An operator turns a small valve's gearbox with this wheel when the air supply fails, seven turns for a full stroke. It is welded to a 24 mm steel boss with a 15 mm spigot, 1.5 mm long, and an M5 screw with a 30 mm washer holds it from the front. Taking the boss's front face as datum, nothing stands in the way for 50 mm behind it, but the surface of a bare pipe comes within 107 mm of the wheel's axis and fingers must fit between. The usual rim force is 11 N; allow for a 95 N pull. It lives in plant rooms and outdoors, and 3,000 are needed a year.

The wheel needs a comfortable rim and little weight, and 3,000 a year pays for press tools. I press it from 1.5 mm DC01 sheet and paint it black once the boss is welded on, as the weld would burn the paint. At 150 mm diameter it leaves about 32 mm to the pipe.

The rim is a rolled-over channel 21 mm deep, with large radii so that the sheet draws without tearing; its cut edge faces back, away from the palm. Fifteen dents, 1.7 mm deep, give the fingers a hold. Three windows are cut after forming, so they don't distort, and leave spokes 20 mm wide. At 95 N each spoke carries 7,125 / (3 x 55.5) = 43 N at its outer end; over 28.5 mm that is 12 MPa in the plane of the sheet. A pressed ridge stiffens each spoke against a push along the axis.

The middle is flat for the washer and the boss, with a 15.2 mm hole that centres on the spigot.

The model, in CadQuery:

```python
"""Handwheel. Z = 0 is the front face of its middle, 1.5 mm in front of the boss's face that it sits on; +Z points to the operator."""

from math import cos, radians, sin, tan
import cadquery as cq

BACK = (0, 1, 0)
UP = (0, 0, 1)
CENTRE = (0, 0, 0)
HANDWHEEL_D = 150
HANDWHEEL_T = 1.5
RIM_R = 9
RIM_CROWN = 15
RIM_SKIRT = 6
WEB_FOOT = -4
DISH = 22
SPOKE_W = 20
SPOKE_H = 3.5
WINDOW_IN = 27
WINDOW_OUT = 55.5
WINDOW_CORNER = 9
HANDWHEEL_BORE = 15.2
THIRDS = (0, 120, 240)


def rounded(points, t):
    """A flat outline through (x, y) or (x, y, corner radius), drawn in by t."""
    flat = cq.Wire.makePolygon([cq.Vector(*p[:2]) for p in points], close=True)
    for x, y, radius in (p for p in points if len(p) == 3):
        corner = min(flat.Vertices(), key=lambda v: (v.Center() - cq.Vector(x, y)).Length)
        flat = flat.fillet2D(radius, [corner])
    return cq.Sketch().face(flat.offset2D(-t)[0] if t else flat)


def handwheel_windows():
    windows = (
        cq.Workplane("XY", origin=(0, 0, -RIM_CROWN))
        .circle(WINDOW_OUT)
        .circle(WINDOW_IN)
        .extrude(2 * RIM_CROWN)
    )
    bar = cq.Workplane("XY").box(2 * WINDOW_OUT, SPOKE_W, 4 * RIM_CROWN).translate((WINDOW_OUT, 0, 0))
    for turn in THIRDS:
        windows = windows.cut(bar.rotate(CENTRE, UP, turn))
    return windows.edges("|Z").fillet(WINDOW_CORNER)


def handwheel_form(t):
    """All that lies under the pressed sheet's outer face (t = 0) or inner face (t = its thickness)."""
    r, rise = HANDWHEEL_D / 2, (cos(radians(DISH)), 0, sin(radians(DISH)))
    half = [(21, 0, 6), (WINDOW_IN - 1, WEB_FOOT, 2), (57, WEB_FOOT + (58 - WINDOW_IN) * tan(radians(DISH)), 2), (60.5, RIM_CROWN, 8), (r, RIM_CROWN, RIM_R), (r, -20)]
    ridge = [(0, SPOKE_H - 2.2, 3), (3.6, SPOKE_H, 3), (7, SPOKE_H, 3), (16, SPOKE_H - 9.5)]

    section = (
        rounded([(-5, -20), (-5, 0), *half], t)
        .push([(r, 0)])
        .rect(2 * r, 2 * r, mode="i")
        .reset()
    )
    form = cq.Workplane("XZ").placeSketch(section).revolve(360, (0, 0, 0), (0, 1, 0))

    spoke = (
        cq.Workplane(cq.Plane(origin=(WINDOW_IN - 1, 0, WEB_FOOT), xDir=BACK, normal=rise))
        .workplane(offset=-4)
        .placeSketch(rounded(ridge + [(-p[0], *p[1:]) for p in ridge[:0:-1]], t))
        .extrude(44)
    )
    for turn in THIRDS:
        form = form.union(spoke.rotate(CENTRE, UP, turn))

    # finger dents
    dent = cq.Workplane("XY", origin=(r + 12.3, 0, -30)).circle(14 + t).extrude(60)
    for turn in THIRDS:
        for i in range(5):
            form = form.cut(dent.rotate(CENTRE, UP, turn + 34 + i * 65 / 5))
    return form


def handwheel_shell():
    below = (
        cq.Workplane("XY", origin=(0, 0, -RIM_SKIRT))
        .rect(2 * HANDWHEEL_D, 2 * HANDWHEEL_D)
        .extrude(-30)
    )
    return handwheel_form(0).cut(handwheel_form(HANDWHEEL_T)).cut(below)


bore = cq.Workplane("XY", origin=(0, 0, -RIM_CROWN)).circle(HANDWHEEL_BORE / 2).extrude(2 * RIM_CROWN)

result = handwheel_shell().cut(handwheel_windows()).cut(bore)
```
